A mobile washer soaks and rinses greasy parts in an open tub, which is also the pump's reservoir. Design the tub. Datum: centre of its underside, x along the cart, y to the back, z up.

- Hold 40 L or more, 40 mm below the rim. At most 30 L must cover a pump whose top is at z = 79.
- Weigh 7 kg at most; carry 45 L and 200 N of work.
- Two bearers, each 50 x 388 mm, lie flat under the floor at x = ±269.
- The cart's legs have inner faces at x = ±343.9, up to z = 35.
- The lid meets the rim at z = 199. Its hinge leaf needs 10 mm of flat along the back.
- Drain at the centre, no faster than 3.8 L/min, which is all the shelf below can pass.
- An M12 cable gland passes one end wall at y = 127, above the liquid.
- Mildly alkaline cleaner with inhibitor, 5 to 40 °C.
- 4,000 a year.

The plan sets both liquid levels. At 685 x 450 mm outside, the tub has about 304,000 mm² of liquid. So 40 L, the highest fill, stands 132 mm deep, 66 mm below the rim, and 25 L stands 83 mm deep, 5 mm over the pump. The length leaves 1.4 mm to the legs at each end.

I draw it from 0.91 mm DC04, the deep-drawing grade, and powder coat it. DC01 is a grade for folding and shallow draws, and this tub is 199 mm deep, four times its corner radius. Folded, it would need four 0.2 m corner seams, or 3.2 km of leak-tight weld a year. The shell weighs 0.77 m² x 0.91 mm x 7.85 = 5.5 kg; at 1.21 mm it would weigh 7.3 kg, over the limit.

Corners of 50 mm and a floor radius of 25 mm suit the deep draw, and still leave 635 x 400 mm of flat floor for the bearers. The rim is 16.5 mm wide with 10.9 mm of flat for the hinge leaf, and its edge turns down.

At 40 L the 8 mm drain passes 50 mm² x 1.6 m/s x 0.62 = 3.0 L/min. The gland's 12.2 mm hole starts at z = 156, only 6 mm above the level of 45 L. That is too little once work soaks: 200 N of steel displaces 2.6 L and lifts the liquid 8.5 mm, 2 mm over the hole's lower edge. So the highest fill is 40 L, at z = 133; the same steel then lifts the liquid to z = 142, 14 mm below the hole. The fill marks are on the pump housing's cover, and I ask its designer to lower the upper one by 17 mm, from z = 150 to z = 133.

The part in OpenSCAD (millimetres):

```openscad
// Tank.

$fn = 96;

GA20 = 0.91;  // DC04, the deep-drawing grade
TANK_L = 685;
TANK_W = 450;
TANK_H = 199;
TANK_Z = 648;
TANK_CORNER = 50;
TANK_EDGE = 25;
RIM = 16.5;
RIM_RADIUS = 4.5;
RIM_LIP = 9;
LIP_RADIUS = 2;
DRAIN_D = 8;  // lets out 3.0 L/min at 40 L, and the shelf's holes take 3.8
WALL_X = TANK_L / 2 - GA20;
GLAND_Y = 127;
GLAND_Z = 810;
GLAND_HOLE = 12.2;  // starts 23 mm above the highest fill, 40 L, as soaking work lifts the liquid
eps = 0.01;

function arc(centre, radius, from, to) =
    let (steps = ceil($fn / (radius > 10 ? 6 : 16)))
    [for (i = [0:steps])
        let (a = from + (to - from) * i / steps)
        centre + radius * [cos(a), sin(a)]];

// A rounded rectangle at height z, counterclockwise from above
function rounded_loop(length, width, corner, radius, z) =
    let (steps = ceil($fn / 4), x = length / 2 - corner, y = width / 2 - corner,
         centres = [[x, y], [-x, y], [-x, -y], [x, -y]])
    [for (k = [0:3], i = [0:steps])
        let (a = 90 * k + 90 * i / steps)
        [centres[k].x + radius * cos(a), centres[k].y + radius * sin(a), z]];

// A drawn pan, floor on z = 0, with a flange and a lip turned down from it.
module drawn(length, width, height, corner, edge, t, rim, rim_radius, lip, lip_radius) {
    rounding = corner + rim;
    floor_centre = [corner - edge, edge];
    rim_centre = [corner - t + rim_radius, height - rim_radius];
    lip_centre = [rounding - lip_radius, height - lip_radius];

    // The wall's section as [corner radius, z], from the inside floor over the rim to the underside
    section = concat(
        arc(floor_centre, edge - t, 270, 360),
        arc(rim_centre, rim_radius, 180, 90),
        arc(lip_centre, lip_radius, 90, 0),
        [[rounding, height - lip], [rounding - t, height - lip]],
        arc(lip_centre, lip_radius - t, 0, 90),
        arc(rim_centre, rim_radius - t, 90, 180),
        arc(floor_centre, edge, 360, 270)
    );
    loops = [for (p = section) rounded_loop(length, width, corner, p[0], p[1])];
    m = len(loops);
    n = len(loops[0]);

    polyhedron(
        points = [for (loop = loops) each loop],
        faces = concat(
            [[for (j = [n - 1:-1:0]) j]],
            [for (i = [0:m - 2], j = [0:n - 1])
                let (k = (j + 1) % n, a = i * n, b = a + n)
                each [[b + k, b + j, a + j], [b + k, a + j, a + k]]],
            [[for (j = [0:n - 1]) (m - 1) * n + j]]
        ),
        convexity = 6
    );
}

module tank_shell(lip) {
    drawn(TANK_L, TANK_W, TANK_H, TANK_CORNER, TANK_EDGE, GA20, RIM, RIM_RADIUS, lip, LIP_RADIUS);
}

difference() {
    tank_shell(RIM_LIP);

    translate([0, 0, -eps])
        cylinder(d = DRAIN_D, h = GA20 + 2 * eps);

    translate([WALL_X - eps, GLAND_Y, GLAND_Z - TANK_Z])
        rotate([0, 90, 0])
            cylinder(d = GLAND_HOLE, h = GA20 + 2 * eps);
}
```
